Your part is the moving cup that holds the warmer regenerator of a two-stage cold head. It slides 20 mm, 72 times a minute, in a 43 mm steel bore that runs from 300 K at the open end to about 70 K at the closed end. The cold stage has about 8 W to give.

Measured from the cup's open end:
- A plug screws in with 10 mm of M36 × 1.5 thread.
- A seal ring of 40 mm bore overlaps the outside by 1.5 mm.
- The filling is a 61 mm stack of mesh discs between two porous discs 2 mm thick, all 34.5 mm across.
- At the top of the stroke the cylinder's end is 97 mm away.

The closed end pulls a second displacer by a tongue, 8.8 mm in diameter and 11 mm long, with a 4 mm cross pin 6 mm from its shoulder, which meets the closed end. Drag is about 20 N. Gas leaving the filling must sweep the cold wall before it reaches the end space. We build 300 a year.

Heat creeping down the wall settles the material. Phenolic laminate, 4 mm thick beside the filling, leaks 0.3 W/m·K × 490 mm² × 230 K / 75 mm = 0.45 W. The same wall in stainless steel would leak about 18 W, more than the stage can give. The cup is turned from rod, and its ports are drilled in a jig.

At 42.6 mm it runs 0.2 mm clear of the bore all round. Its 96 mm length leaves 1 mm at the cold end.

Behind the filling is a 4 mm deep space with four 3 mm ports. From there to the end the outside drops to 42 mm, so the gas runs 19 mm along the cold wall in a 0.5 mm gap.

The open end is stepped to 39.7 mm for 1.7 mm to go under the seal ring. The thread bore runs 2.5 mm past the plug. In the closed end, a 9 mm socket, 12 mm deep, and a cross hole take the second displacer's tongue and pin.

CAD program (OpenSCAD, mm):

```openscad
// First displacer.

$fn = 96;

eps = 0.01;

RUN_OUT = 2.5; // spare thread in a blind hole
GLAND_DEPTH = 1.5; // room for an O-ring cord of 2
DISPLACER1_D = 42.6;
DISPLACER1_L = 96;
THREAD1 = 36;
BED1_D = 34.5;
BED1_L = 61;
SEAL1_ROOT = 37;
SCREW1_L = 10;
SEAL1_LEAD = 1.7;
SEAL1_BORE = SEAL1_ROOT + 2 * GLAND_DEPTH;
SEAL1_STEP = SEAL1_BORE - 0.3; // on plug and displacer, under the lead-ins
LINK_D = 9;
LINK_L = 12;
CROSS_PIN = 4;
DISC_T = 2;
PLENUM = 4;
PORT1_D = 3;
CAN_D = 120;

module boss(d, z0, z1) {
    translate([0, 0, z0])
        cylinder(d = d, h = z1 - z0);
}

module cross_hole(d, z, angle = 0) {
    translate([0, 0, z])
        rotate([0, 90, angle])
            cylinder(d = d, h = 2 * CAN_D, center = true);
}

module groove(root, z0, z1) {
    rotate_extrude()
        translate([root / 2, z0])
            square([root / 2, z1 - z0]);
}

// A cup for a regenerator. Gas leaves by four ports and passes the heat station in a narrow gap.
module displacer(d, length, thread, screw, bed_d, bed_l, port) {
    bed_end = screw + bed_l + 2 * DISC_T;
    difference() {
        union() {
            boss(d, 0, bed_end - 1);
            boss(d - 0.6, bed_end - 1 - eps, length);
        }
        boss(thread, -eps, screw + RUN_OUT);
        boss(bed_d, -eps, bed_end);
        boss(bed_d - 3, bed_end - eps, bed_end + PLENUM);
        for (angle = [0, 90])
            cross_hole(port, bed_end + PLENUM / 2, angle);
    }
}

difference() {
    displacer(DISPLACER1_D, DISPLACER1_L, THREAD1, SCREW1_L, BED1_D, BED1_L, PORT1_D);
    groove(SEAL1_STEP, -eps, SEAL1_LEAD);
    boss(LINK_D, DISPLACER1_L - LINK_L, DISPLACER1_L + eps);
    cross_hole(CROSS_PIN, DISPLACER1_L - LINK_L / 2);
}
```
